- Passes a gearmotor's torque to a sintered nylon feed screw, and keeps the screw from sliding off.
- Motor shaft: 8 mm, reaching 11 into the feed screw's hub. A flat, 3 from the axis, begins 1.5 in from the hub's back and runs to the shaft's end.
- Hub: 25.4 across and 15 long. Its socket may be up to 11.5 deep and will be shaped to suit this part, with a side hole if needed.
- 1.2 N m at a stall, in both directions, at 60 rpm.
- Pressure on the nylon: below 10 MPa.
- The feed screw must come off for cleaning with a hand key.
- Plastic granulate and its dust are near. 20 needed a year.

Nylon pressed by the shaft's single flat would carry over 50 MPa at a stall, so steel has to spread the load. A hexagon does it with faces that come ready on the bar. At 16 across flats and 11 long, each of six half-faces, 4.6 wide, takes a share: 1200 / (6 x 0.5 x 4.6 x 11 x 3.1) = 2.6 MPa. The corners are 18.5 across, which leaves over 3 mm of nylon round them.

Stainless 303 hexagon bar is sawn to length, reamed to 8 with a small lead-in, and cross-tapped M4, 6 from the end. The set screw bears on the shaft's flat, so steel holds steel. An 8 mm screw stands 3 proud of the hexagon, and in the hub's side hole that end also holds the feed screw on. One key frees both.

The part in build123d (millimetres):

```python
"""Auger driver."""

import math
from build123d import *

LEAD = 0.5  # lead-in chamfer
MOTOR_SHAFT, HEX_AF, HEX_L, HEX_SCREW_Z = 8, 16, 11, 6  # a steel hexagon on the motor's shaft drives the nylon auger, with 3 MPa at a stall
Y = Vector(0, 1, 0)
Z = Vector(0, 0, 1)
TOP = (Align.CENTER, Align.CENTER, Align.MAX)


def on(at, way=Z, across=None):
    """A place whose z points along way."""
    return Plane(at, x_dir=across, z_dir=way).location


def polar(r, angle):
    return r * math.cos(math.radians(angle)), r * math.sin(math.radians(angle))


def hole(at, way, d, depth, lead=0.0):
    """A hole into the face that looks along way, with a 45 degree mouth."""
    with Locations(on(at, way)):
        Cylinder(d / 2, depth, align=TOP, mode=Mode.SUBTRACT)
        if lead:
            Cone(d / 2, d / 2 + lead, lead, align=TOP, mode=Mode.SUBTRACT)


def outline(points):
    """A face through points; a third number rounds that corner, a negative one chamfers it."""
    with BuildSketch() as sketch:
        Polygon(*[p[:2] for p in points], align=None)
        for x, y, size in (p for p in points if len(p) > 2):
            corner = sketch.vertices().sort_by_distance((x, y, 0))[0]
            fillet(corner, size) if size > 0 else chamfer(corner, -size)
    face = sketch.face()
    return face if face.normal_at().Z > 0 else -face


def hexagon(across, z0, z1):
    extrude(outline([polar(across / math.sqrt(3), angle) for angle in range(0, 360, 60)]).moved(Pos(0, 0, z0)), z1 - z0)


with BuildPart() as part:
    hexagon(HEX_AF, 0, HEX_L)
    hole((0, 0, 0), -Z, MOTOR_SHAFT, HEX_L, LEAD)
    hole((0, HEX_AF / 2, HEX_SCREW_Z), Y, 4, HEX_AF / 2)

result = part.part
```
